Please design the driven gear of the middle reduction stage in a crawler's wheel drive. It takes its motion from a 16-tooth pinion of module 0.8, 20 degrees, profile shift +0.25, with the centres 25.6 mm apart. The stage must give exactly 3 to 1.

It sits on an 8 mm shaft with a 2 mm parallel key. A shoulder on one side and a thin spacer on the other stand 7 mm apart. The pinion's teeth are 7 mm long, level with that space.

With one wheel taking the whole peak load, the gear carries 2.96 N m, in both directions and with shocks. It runs in grease. The crawler climbs walls, so grams count. Quantity is 160 a year.

Three to one from 16 teeth means 48, and 0.8 x (16 + 48)/2 gives the 25.6 mm exactly. The pinion's shift of +0.25 is balanced by −0.25 here, so the centre distance stays standard.

The teeth fill the 7 mm. At 2.96 N m the tooth force is 2.96/0.0192 = 154 N. That is 27.5 MPa over face times module, or about 80 MPa at the root with a form factor near 3. Hardened 42CrMo4 takes that with room for shocks. The gear is turned, broached and hobbed, then hardened and ground in its bore.

Six 7 mm holes on an 11.5 mm radius save weight. They leave 3 mm of rim under the teeth and 4 mm round the bore. The keyway points between two holes, so it doesn't thin the web there. The bore is 8.02 mm, to slide on by hand.

The part in build123d (millimetres):

```python
"""Idler gear."""

from math import acos, cos, degrees, pi, radians, sin, tan
from build123d import *

KEYWAY = {8: (2, 1.2, 5.0), 12: (4, 2.5, 7.8)}  # DIN 6885 by shaft: width, depth in the shaft, hub groove from the axis
SLIP = 0.02  # the bore is this much over the shaft's 8 mm, to slide on by hand
SHAFT_D = 8
COARSE = 0.8
SHIFT = 0.25
BACKLASH = 0.04
Z_IDLER = 48
IDLER_FACE = 7


def polar(r, angle, about=(0, 0)):
    return about[0] + r * cos(radians(angle)), about[1] + r * sin(radians(angle))


def circle_of(r, count=6):
    return [polar(r, 30 + 360 * k / count) for k in range(count)]


PZ = (0, 0, 1)


def at(point, way=PZ, x=None):
    return Location(Plane(origin=point, z_dir=way, x_dir=x))


def on_z(z, points):
    return [(p[0], p[1], z) for p in points]


def outline(corners):
    """A polygon through (u, v) or (u, v, corner radius)."""
    if sum(a[0] * b[1] - b[0] * a[1] for a, b in zip(corners, corners[1:] + corners[:1])) < 0:
        corners = corners[::-1]
    with BuildSketch() as sketch:
        Polygon(*[c[:2] for c in corners], align=None)
        for u, v, radius in (c for c in corners if len(c) > 2 and c[2]):
            fillet(sketch.vertices().sort_by_distance((u, v, 0))[0], radius)
    return sketch.sketch


def oblong(u0, u1, v0, v1, radius=0):
    return outline([(u0, v0, radius), (u1, v0, radius), (u1, v1, radius), (u0, v1, radius)])


def teeth(module, count, shift=0.0):
    """Involute spur teeth, 20 degrees, the first one on +X."""
    pitch_r, angle = module * count / 2, radians(20)
    base, tip, root = pitch_r * cos(angle), pitch_r + module * (1 + shift), pitch_r - module * (1.25 - shift)
    half_at_base = (module * (pi / 2 + 2 * shift * tan(angle)) - BACKLASH) / (2 * pitch_r) + tan(angle) - angle
    radii = [max(base, root), (max(base, root) + tip) / 2, tip]
    flank = [(r, degrees(half_at_base - tan(acos(base / r)) + acos(base / r))) for r in radii]
    edges, foot, crest = [], flank[0][1], flank[2][1]
    for middle in (360 * k / count for k in range(count)):
        for side in (-1, 1):
            edges.append(Edge.make_three_point_arc(*(polar(r, middle + side * a) for r, a in flank)))
            if root < base:
                edges.append(Edge.make_line(polar(root, middle + side * foot), polar(base, middle + side * foot)))
        edges.append(Edge.make_line(polar(tip, middle - crest), polar(tip, middle + crest)))
        edges.append(Edge.make_line(polar(root, middle + foot), polar(root, middle + 360 / count - foot)))
    return Face(Wire(edges))


def pad(sketch, start, end, along="Z", mode=Mode.ADD):
    """Extrudes a sketch along an axis. Its u, v are y, z along X; x, z along Y; x, y along Z."""
    plane = {"X": Plane.YZ.offset(start), "Y": Plane.XZ.offset(-end), "Z": Plane.XY.offset(start)}[along]
    extrude(sketch.moved(plane.location), amount=end - start, dir=plane.z_dir, mode=mode)


def pocket(sketch, start, end, along="Z"):
    pad(sketch, start, end, along, Mode.SUBTRACT)


def sink(profile, spots, way):
    """Cuts a round hole, given as (radius, depth) points, at each spot of a face that looks along way."""
    rim = Wire.make_polygon([(0, 0, 0), *((r, 0, -depth) for r, depth in profile), *([(0, 0, -profile[-1][1])] if profile[-1][0] else [])])
    cutter = Solid.revolve(Face(rim), 360, Axis.Z)
    add([cutter.moved(at(spot, way)) for spot in spots], mode=Mode.SUBTRACT)


def drill_end(d, depth):
    return [(d / 2, depth), (0, depth + d / 2 / tan(radians(59)))]


def drilled(spots, way, d, depth, blind=False):
    sink([(d / 2, 0), *(drill_end(d, depth) if blind else [(d / 2, depth)])], spots, way)


def keyed_bore(shaft_d, length):
    width, _, reach = KEYWAY[shaft_d]
    r = (shaft_d + SLIP) / 2
    sink([(r + 0.3, 0), (r, 0.3), (r, length - 0.3), (r + 0.3, length)], [(0, 0, length)], PZ)
    pocket(oblong(0, reach, -width / 2, width / 2), 0, length)


IDLER_GEAR_HOLES = (11.5, 7)

with BuildPart() as gear:
    pad(teeth(COARSE, Z_IDLER, -SHIFT), 0, IDLER_FACE)
    keyed_bore(SHAFT_D, IDLER_FACE)
    drilled(on_z(IDLER_FACE, circle_of(IDLER_GEAR_HOLES[0])), PZ, IDLER_GEAR_HOLES[1], IDLER_FACE)

result = gear.part
```
